When a cabinet controller is swung onto its 35 mm rail, this piece slides back and then snaps behind the rail's lower lip. Datum (mm): lower edge of a 34.7 wide rail, centre line, y up, z forward from the foot's back.
- Rail 34.7 to 35.3 wide, so its edge lies at y 0 to −0.6; lip at z 2.4 to 3.4.
- The case hangs by two hooks on the rail's upper lip. Lifting it 1.6 against the spring must release it; swinging on takes at most 60 N by hand.
- Case floor at z 3.4, with a round trough Ø4.2 on the spring's axis from y −15 to 2. Guides from y −5 to −17, 9.0 apart, with grooves 14.5 wide from z 1.35 up. Outside x ±7.1 their lower ends slope up at 20°.
- Spring Ø4 on x 0, z 3.1, 12.5 long when fitted, standing on a fixed abutment 3.8 wide at y −15; 11 to 17 N.
- It slides in from above and stays in the guides when off the rail.
- Runs dry, −25 to +55 °C. Quantity: 30,000 a year.

Acetal slides dry on other plastics and springs back well, which suits both the guides and the snap arms. The latch is injection moulded.

The head is 32 mm wide and reaches 1 mm behind the lip. Its ramp starts at y −0.8, so it still meets the edge of the widest rail at −0.6. The ramp slopes 1.8 mm over a height of 2.05 mm, an angle of 41°.

Release on that rail needs 0.6 + 1.6 = 2.2 mm. The head's back lies at y −2.5 and the guides begin at −5, which gives 2.5 mm.

Two arms 1.5 mm thick, freed by 13 mm slits, carry 0.9 mm barbs. Entering the grooves bends each 0.75 mm over about 10 mm: 1.5 × 1.5 × 0.75 / 10² = 1.7 % strain. The barbs' slope matches the guides', so the spring draws them outward. A 4.2 mm channel, open at its lower end for the abutment, houses the spring up to z 3.35; the trough in the case floor takes the rest.

The model, in CadQuery:

```python
"""Rail latch. Its shoulder, at y = 0, presses on the rail's lower edge; off the rail, two barbed arms keep it in the guides.
Lifting the case by hand drives it back until the hooks clear the upper lip, and the unit tilts off forward."""

from math import radians, tan
import cadquery as cq

BACK = 3.4
FIT = 0.1
PLAY = 0.2
RAIL_SLOT = 1.15
LATCH_REACH = 1
LATCH_RAMP = 1.8
LATCH_HEAD = 2.5
LATCH_LONG = 20
LATCH_ARM, LATCH_SLIT, LATCH_BARB, BARB_RAKE = 13, 1.3, 0.9, 20
HEAD_W = 32
LATCH_W = 8.6
LEDGE_W = 14.2
LEDGE_Z = 1.5
GUIDE_TO = 17
SPRING_D = 4
SPRING_Z = 3.1
CHANNEL = SPRING_D + PLAY

top, nose = BACK - FIT / 2, BACK - RAIL_SLOT
middle = -(LATCH_LONG + LATCH_HEAD) / 2

# head; its lead-in ramp takes a rail of 35.3
head = (
    cq.Workplane("YZ")
    .polyline([(-LATCH_HEAD, 0), (LATCH_REACH - LATCH_RAMP, 0), (LATCH_REACH, nose - PLAY), (LATCH_REACH, nose), (0, nose),
               (0, top), (-LATCH_HEAD, top)])
    .close()
    .extrude(HEAD_W / 2, both=True)
)
body = cq.Workplane("XY", origin=(0, middle, 0)).box(LATCH_W, LATCH_LONG - LATCH_HEAD, top, centered=(True, True, False))

side, edge = LATCH_W / 2, LEDGE_W / 2
slit_end = LATCH_ARM - LATCH_LONG
arms = (
    cq.Workplane("XY", origin=(0, 0, LEDGE_Z))
    .moveTo(side, -LATCH_HEAD)
    .lineTo(side, slit_end - LATCH_SLIT / 2)
    .threePointArc((side + LATCH_SLIT / 2, slit_end), (side + LATCH_SLIT, slit_end - LATCH_SLIT / 2))
    .lineTo(side + LATCH_SLIT, -LATCH_LONG)
    .lineTo(edge - PLAY, -LATCH_LONG)
    .lineTo(edge + LATCH_BARB, -GUIDE_TO - 0.4)
    .lineTo(edge + LATCH_BARB, LATCH_BARB * tan(radians(BARB_RAKE)) - GUIDE_TO)
    .lineTo(edge, -GUIDE_TO)
    .lineTo(edge, -LATCH_HEAD)
    .close()
    .extrude(top - LEDGE_Z)
    .mirror("YZ", union=True)
)

# spring channel; the abutment enters at its open end
channel = cq.Workplane("XY", origin=(0, middle, SPRING_Z)).box(CHANNEL, LATCH_LONG - LATCH_HEAD, CHANNEL)

result = head.union(body).union(arms).cut(channel)
```
